Three of these in each power module, 6,000 a year, carry heat from transistors and diodes to the module's side wall, up to 12 W each, and also hold the circuit board to that wall. Heights count from the board's face, lengths from the bar's middle. Spacers 3 mm high stand on the board, and the wall's inside is at 53 mm; M3 screws enter from both sides at 23.5 mm either way. Devices lie against the two broad faces: clipped ones, on pads 20.5 mm wide and reaching from 3 to 29 mm high, are centred 11 mm either way, with M3 clip screws at 39 mm. Screwed ones, up to 22 mm wide, are centred 34 mm either way, with M3 screws at 16 mm. The wall's inside is flat to 49.8 mm either way, where the root radius of its rails begins. Grilles close the module 50.4 mm either way at the narrowest, and air rises along the bar.

Heat should cross from device to wall with little loss, so I use a solid bar of 6063-T6, 11 mm thick, 50 mm high and 98 mm long. From a device's middle to the wall is about 38 mm, and 12 W over that path costs 12 × 0.0385 / (200 × 0.00108) = 2 K.

The length follows from the outer devices: at 34 mm with a width of 22 mm they end at 45 mm, and the bar ends at 49 mm, 0.8 mm short of the wall's rails and 1.4 mm inside the grilles' narrowest point.

The section is extruded with 0.5 mm corners, then sawn, drilled and tapped in a jig. All three bars get the same eight M3 holes, used or not, so one jig and one part number do. Four go right through the thickness and serve either face. The two in each edge have 9 mm of thread in an 11.5 mm drilled hole, which leaves room for the tap's lead.

The model, in CadQuery:

```python
"""Heat bar. z = 0 is its edge towards the board, 3 mm off the board's face."""

import cadquery as cq

WALL_T = 2
BAR_SCREW_Z = 23.5
M3 = 3
BOARD_Y = 55
BAR_T, BAR_L, BAR_R, SPACER_H = 11, 98, 0.5, 3
BAR_H = BOARD_Y - SPACER_H - WALL_T
TAP_DEEP, TAP_DRILL, DRILL_DEEP = 9, 2.5, 11.5
DEVICE_Z, CLIP_SCREW_H, LUG_Z, LUG_H = 11, 39, 34, 16
BAR_CROSS_HOLES = [(side * z, h - SPACER_H) for z, h in ((DEVICE_Z, CLIP_SCREW_H), (LUG_Z, LUG_H)) for side in (-1, 1)]

bar = (
    cq.Workplane("XY")
    .box(BAR_T, BAR_L, BAR_H, centered=(True, True, False))
    .edges("|Y")
    .fillet(BAR_R)
)
for end in (">Z", "<Z"):
    for diameter, depth in ((M3, TAP_DEEP), (TAP_DRILL, DRILL_DEEP)):
        bar = (
            bar.faces(end)
            .workplane(origin=(0, 0, 0))
            .rarray(1, 2 * BAR_SCREW_Z, 1, 2)
            .hole(diameter, depth)
        )
bar = bar.faces(">X").workplane(origin=(0, 0, 0)).pushPoints(BAR_CROSS_HOLES).hole(M3)

result = bar
```
